We need 2400 a year of a small part that keeps a BT30 holder from turning in its gripper.

Datum: the holder's axis and the disc's top face. The holder slides in radially, and its drive slot faces the disc's centre: 16.1 mm wide, floor 16.3 mm from the axis, flange 46 mm across. Two finger pivots stand 36 mm towards the centre and 25 mm to each side. Each ends in a shoulder 5.9 mm up, with a spigot 7.97 mm across and 1.8 mm high, and takes an M6 screw with a washer. The spindle's dogs come down to 8.5 mm above the datum.

The gripper's spring forces each pivot outward with up to about 220 N, and your part should tie the two together. The holder rubs it at every change; oil and coolant are present.

One flat plate serves both jobs: a bridge over the pivots and a tab in the slot. It is 2 mm thick. On the shoulders at 5.9 mm its top lies at 7.9 mm, 0.6 mm under the dogs. It is also thicker than the 1.8 mm spigots, so the washers clamp the plate and not the spigot.

The tab is 15.9 mm wide, 0.1 mm free on each side. It ends 16.6 mm from the axis, 0.3 mm short of the slot's floor, and its tip is chamfered to find the slot. The bridge is 18 mm wide, with 8 mm holes on the spigots, and 3.5 mm radii where the tab begins.

It is C45, hardened to 45 HRC against rubbing and blackened. A laser cuts the blank; only the tab and the holes carry stock and are milled to size.

CAD program (CadQuery, mm):

```python
"""Orientation key. Origin on the holder's axis, at the key's underside, 5.9 mm above the disc's top face; it bridges both pivots. The blank has stock round the tab and in the holes."""

import cadquery as cq

PIVOT = (-36, 25)
BUSH_SEAT_D = 8
TAB_W, TAB_U, TAB_T, TAB_ROOT_R = 15.9, -16.6, 2, 3.5  # orientation key in the BT30 drive slot, under the spindle's dogs of 8
BRIDGE_W = 18  # leaves 5 mm beside each hole


def both_sides(point):
    return [point, (point[0], -point[1])]


stock = 0

tab_end = TAB_U + stock
tab_width = TAB_W + 2 * stock
root_u = PIVOT[0] + BRIDGE_W / 2

tab = (
    cq.Workplane("XY")
    .center((PIVOT[0] + tab_end) / 2, 0)
    .rect(tab_end - PIVOT[0], tab_width)
    .extrude(TAB_T)
)

tab_roots = cq.selectors.BoxSelector(
    (root_u - 1, -tab_width / 2 - 1, -1),
    (root_u + 1, tab_width / 2 + 1, TAB_T + 1),
)

key = (
    cq.Workplane("XY")
    .center(PIVOT[0], 0)
    .slot2D(2 * PIVOT[1] + BRIDGE_W, BRIDGE_W, 90)
    .extrude(TAB_T)
    .union(tab)
    .edges("|Z")
    .edges(tab_roots)
    .fillet(TAB_ROOT_R)
    .edges("|Z and >X")
    .chamfer(1)
    .faces(">Z")
    .workplane(origin=(0, 0, 0))
    .pushPoints(both_sides(PIVOT))
    .hole(BUSH_SEAT_D - 2 * stock)
)

result = key
```
